A lunar rover's battery must stay warm inside a colder body. This part insulates the pack's top and four sides; another layer lies beneath.

Datum: the pack's centre on the body's floor, x across the pack, y along it, z up.
- Pack: 73.2 × 164 mm. The clamp over it is 56 × 189 mm, with its top at z 40.3; the part is bonded there and comes off with it.
- Four M3 cap screws at (±20, ±89) hold the clamp down, and must go in and out with this part in place.
- Two 2 mm power leads leave through the −x side at y −78, up to z 32.2. Thin heater leads leave at the corners near y −90.
- Cable saddles limit the room to x ±49 and y ±102. Circuit boards at z 8 to 9.6 reach into three of its corners, all but the one at −x, +y, as far as x ±37 and y ±87.
- Two a year, in vacuum.

In vacuum, heat leaves the pack by radiation and contact, so layered reflective film suits it better than foam. I cut a flat cross from 2 mm multilayer insulation by laser and fold it over a form into a hood.

Inside, the hood is 73.2 × 190 mm, which fits the pack's sides and clears the clamp's ends by 0.5 mm each. Its flaps stop 0.5 mm above the floor.

The side flaps are 172 mm long and the end flaps 69.2 mm wide, so the corners stay open and the heater leads pass there. The boards need these gaps too: they stand 1 mm clear of the side flaps' ends and 2.4 mm clear of the end flaps' edges. A notch at one end of the −x flap, up to z 33.7, lets the power leads out. Four 7 mm holes in the top pass the 5.5 mm screw heads, so the clamp and hood lift off together. The open corners leak some heat; the loss is to be tested.

The model, in CadQuery:

```python
"""Battery blanket. A cross, folded down on all four sides. It comes off with the clamp, whose screws pass through its holes; the leads leave at its corners.
z = 0 lies 21.5 mm above the body's floor."""

import cadquery as cq

TRAY_BOTTOM = -23
FLOOR_T = 1.5
FLOOR_Z = TRAY_BOTTOM + FLOOR_T
CELL_D = 18.6
CELL_L = 65.2
CELL_Z = -8
HEATER_T = 0.3
FOAM_GAP = 2.6
LID_T = 7
CLAMP_T = 5
LID_Z = CELL_Z + CELL_D / 2 + HEATER_T + FOAM_GAP # under the cover's lid
PACK_TOP = LID_Z + LID_T
CLAMP_Z = PACK_TOP + FOAM_GAP
PACK_W = CELL_L + 8
LEAD_WAY = 3
PIGTAIL_Y = -78
BLANKET_T, BLANKET_L, BLANKET_SIDE_L, BLANKET_Z, BLANKET_HEM = 2, 190, 172, CLAMP_Z + CLAMP_T, FLOOR_Z + 0.5
BLANKET_HOLE_D, BLANKET_NOTCH = 7, (PIGTAIL_Y + LEAD_WAY, PACK_TOP + 1)       # over each screw; the corner (y, z) of the notch for the leads
BATTERY_SCREWS = [(x, y) for x in (-20, 20) for y in (-89, 89)]

high = BLANKET_Z - BLANKET_HEM


def rounded_block(plane, axis, width, height, length, radius):
    return (
        cq.Workplane(plane, origin=(0, 0, BLANKET_HEM))
        .box(width, height, length, centered=(True, False, True))
        .edges(f"|{axis} and >Z")
        .fillet(radius)
    )


def folded(plane, axis, span, length):
    outside = rounded_block(plane, axis, span + 2 * BLANKET_T, high + BLANKET_T, length, 2 * BLANKET_T)
    return outside.cut(rounded_block(plane, axis, span, high, length, BLANKET_T))


notch = (
    cq.Workplane("XY")
    .box(BLANKET_T, BLANKET_L, high, centered=False)
    .translate((-PACK_W / 2 - BLANKET_T, BLANKET_NOTCH[0] - BLANKET_L, BLANKET_NOTCH[1] - high))
)

blanket = (
    folded("XZ", "Y", PACK_W, BLANKET_SIDE_L)
    .union(folded("YZ", "X", BLANKET_L, PACK_W - 2 * BLANKET_T))
    .faces(">Z")
    .workplane(origin=(0, 0, 0))
    .pushPoints(BATTERY_SCREWS)
    .hole(BLANKET_HOLE_D, BLANKET_T)
    .cut(notch)
)

result = blanket
```
